We need a small cross pin that joins the flat eye of a strut to a forked bracket, on a brace worn on the arm.

- Bracket ears: aluminium, reamed 3.0 mm. They measure 6.2 mm over their outer faces at the pin's axis, and those faces lean out 2° toward the foot.
- Strut eye: stainless, 1.6 mm thick with a 3.1 mm hole, between the ears.
- Room: the bracket's foot lies 5 mm below the axis. Nothing limits the pin lengthwise.
- Load: 36 N across the pin, with a slow swing of some 25° when the strut is adjusted.
- It must come out for service and go back in, without loosening in wear.
- Exposed to sweat.
- 6,000 a year.

A pin that must come out again and never work loose suits a plain head at one end and an E-clip at the other. Strength isn't in question: 36 N in double shear over 6.8 mm² is under 3 MPa. That lets me choose brass C360, which machines fast and is turned, grooved and parted off in one set-up. Nickel plating guards it against sweat.

The shank is 2.95 mm, for 0.05 mm of clearance in the ears. The head is 5 mm across and 1 mm thick, small enough to clear the bracket's foot. The clip's groove, 2.3 mm in diameter and 0.65 mm wide, starts 6.7 mm from the head. With the ears' lean taken off, that leaves about 0.3 mm of end play, so the joint swings freely. The pin runs on to 8.6 mm, which puts 1.25 mm of metal behind the clip. A chamfer leads it in.

The part in FreeCAD (millimetres):

```python
"""Clevis pin."""

import FreeCAD as App
import Part
from FreeCAD import Vector

AXLE_D = 2.95
AXLE_HEAD_D = 5
AXLE_HEAD_H = 1
AXLE_L = 8.6
CLIP_GROOVE = 2.3
CLIP_SLOT = 0.65
CLIP_AT = 6.7

head = Part.makeCylinder(AXLE_HEAD_D / 2, AXLE_HEAD_H, Vector(0, 0, -AXLE_HEAD_H))
axle = Part.makeCylinder(AXLE_D / 2, AXLE_L)
top_edges = [e for e in axle.Edges if abs(e.CenterOfMass.z - AXLE_L) < 0.01]
axle = axle.makeChamfer(0.3, top_edges)
pin = head.fuse(axle).removeSplitter()

clip_pos = Vector(0, 0, CLIP_AT)
groove = Part.makeCylinder(AXLE_D, CLIP_SLOT, clip_pos).cut(
    Part.makeCylinder(CLIP_GROOVE / 2, CLIP_SLOT, clip_pos)
)
pin = pin.cut(groove)

result = pin
Part.show(result)
```
